Front right leg of a rack: four legs carry three 30 kg shelves in a 125 kg cabinet. Datum: outer front corner; x toward the cabinet's middle, y rearward, heights from the room floor.

It stands on a base angle at 92.7. A top rail joins its outer side at 902 to 914, a cover strip at y 3. Shelf runners, tops at 135, 345 and 555, join it inside.

At x 17:
- shelves, from behind: M6 at 146, 356, 566
- switchgear plate, in front: M6 at 405, 515
- guards and a rail, in front: 4.2 mm tapping screws at 205, 290, 325, 625, 740, 855

The plate's and lower guard's folds begin at x 32. Cable clips use such screws on the outer side, y 24, at 260, 395, 495. Leads may be tied just above each shelf.

With the lid (underside 939) off, a shackle lifts here at 924. Two diagonal 1 m slings may carry everything: 613 N up, 121 N inward and 121 N rearward here. 1,500 yearly.

This leg supports the shelves, gives everything at the rack's front a place to be fixed, and lifts the cabinet. A 30 x 30 mm angle does all three, with a plate welded to its ear for the lift. The angle is laser cut from 1.52 mm steel, bent once and coated with the frame.

The front leg faces inward, so shelves stop against it from behind while plate and guards sit in front. All its fixings share one column, 17 mm from the corner. The shelf holes are 8 mm for M6 bolts, since a welded frame scatters. Plate holes are 6.6 mm and pilot holes 3.2 mm. A 22 x 8 mm slot above each shelf takes a cable tie.

The side leg runs on past the top rail as an ear, 25 mm wide, with a 10 mm hole. It ends at 937, 2 mm under the lid.

Without its plate, the ear would be the weak spot. The inward pull acts 10 mm above the rail: 121 N x 10 mm on 25 x 1.52 mm gives 126 MPa, plus 8 MPa from the rearward pull and 16 MPa from the lift. These 150 MPa exceed the 140 MPa at which soft steel may already yield, so the sheet alone could bend in a plain lift. A 3 mm steel plate, 25 mm wide and with the same hole, is therefore welded to the side leg's inner face from 870 to 937. Even alone, that plate would see only 44 MPa. The other three legs' ears are of the same sheet and are pulled alike, so the same plate is asked of their designer. Lifting is still to be tested.

CAD program (CadQuery, mm):

```python
"""Right upright. Its foot is z = 0, 92.73 above the room floor; the cabinet's middle lies toward -x."""

import cadquery as cq

SHEET = 1.21
STOUT = 1.52
PILOT = 3.2
CLEAR = {3: 3.4, 4: 4.5, 5: 5.5, 6: 6.6, 8: 9}
WIDTH = 460
BODY_Z = 90
TOP_FLANGE = 40
FLOOR_Z = BODY_Z + SHEET
UPRIGHT = 30
UPRIGHT_X = WIDTH / 2 - TOP_FLANGE
UPRIGHT_Z, UPRIGHT_TOP = FLOOR_Z + STOUT, 900
EAR_W, EAR_TOP, EAR_CORNER, SHACKLE_HOLE, SHACKLE_Z = 25, 937, 8, 10, 924
EAR_PLATE_T, EAR_PLATE_Z = 3, 870  # welded inside the ear, from this height to its top
UPRIGHT_SLOT, UPRIGHT_SLOT_RISE = (22, 8), 14  # for a cable tie, over each shelf
SHELF_Z = [580, 370, 160]  # the shelves' tops
SHELF_BOLT_X, SHELF_BOLT_DROP, SHELF_BOLT_HOLE = 173, 14, 8
GEAR_Z = 460
GEAR_BOLT_Z = 55
FUSE_RAIL_Z = 290
CLEAR_GUARD_SCREWS = [625, 740, 855]
GRILLE_SCREWS = [205, 325]
RISER_SCREW = 24  # cable clips' screws, from the upright's corner
POWER_RISER_Z = [260, 395, 495]
SIDES = (-1, 1)


def rack_angle(clip_rows):
    """An upright whose side, on x = 0, carries a riser's clips and rises past the top rail as a lifting ear, backed by a plate."""
    bend = 2 * STOUT  # outer radius
    angle = (
        cq.Workplane("XY")
        .moveTo(0, UPRIGHT)
        .lineTo(0, bend)
        .tangentArcPoint((bend, 0), relative=False)
        .lineTo(UPRIGHT, 0)
        .lineTo(UPRIGHT, STOUT)
        .lineTo(bend, STOUT)
        .tangentArcPoint((STOUT, bend), relative=False)
        .lineTo(STOUT, UPRIGHT)
        .close()
        .extrude(UPRIGHT_TOP - UPRIGHT_Z)
    )
    side = cq.Workplane("YZ", origin=(0, 0, -UPRIGHT_Z))
    ear_y = UPRIGHT - EAR_W / 2
    ear = (
        side.center(ear_y, (UPRIGHT_TOP + EAR_TOP) / 2)
        .rect(EAR_W, EAR_TOP - UPRIGHT_TOP)
        .extrude(STOUT)
        .edges("|X and >Z")
        .fillet(EAR_CORNER)
    )
    plate = (
        cq.Workplane("YZ", origin=(STOUT, 0, -UPRIGHT_Z))
        .center(ear_y, (EAR_PLATE_Z + EAR_TOP) / 2)
        .rect(EAR_W, EAR_TOP - EAR_PLATE_Z)
        .extrude(EAR_PLATE_T)
        .edges("|X and >Z")
        .fillet(EAR_CORNER)
    )
    shackle = side.pushPoints([(ear_y, SHACKLE_Z)]).circle(SHACKLE_HOLE / 2).extrude(STOUT + EAR_PLATE_T)
    clips = side.pushPoints([(RISER_SCREW, z) for z in clip_rows]).circle(PILOT / 2).extrude(STOUT)
    return angle.union(ear).union(plate).cut(shackle).cut(clips)


def make_left_upright():
    """Front left angle of the rack; shelves, switchgear plate and guards are fixed to its inward leg."""
    upright = rack_angle(POWER_RISER_Z)
    holes = [
        (SHELF_BOLT_HOLE, [z - SHELF_BOLT_DROP for z in SHELF_Z]),
        (CLEAR[6], [GEAR_Z + s * GEAR_BOLT_Z for s in SIDES]),
        (PILOT, [*GRILLE_SCREWS, *CLEAR_GUARD_SCREWS, FUSE_RAIL_Z]),
    ]
    front = cq.Workplane("XZ", origin=(UPRIGHT_X - SHELF_BOLT_X, 0, -UPRIGHT_Z))
    for diameter, rows in holes:
        upright = upright.cut(front.pushPoints([(0, z) for z in rows]).circle(diameter / 2).extrude(-STOUT))
    slots = (
        front.pushPoints([(0, z + UPRIGHT_SLOT_RISE) for z in SHELF_Z])
        .slot2D(*UPRIGHT_SLOT, angle=90)
        .extrude(-STOUT)
    )
    return upright.cut(slots)


left = make_left_upright()
result = left.mirror("YZ")
```
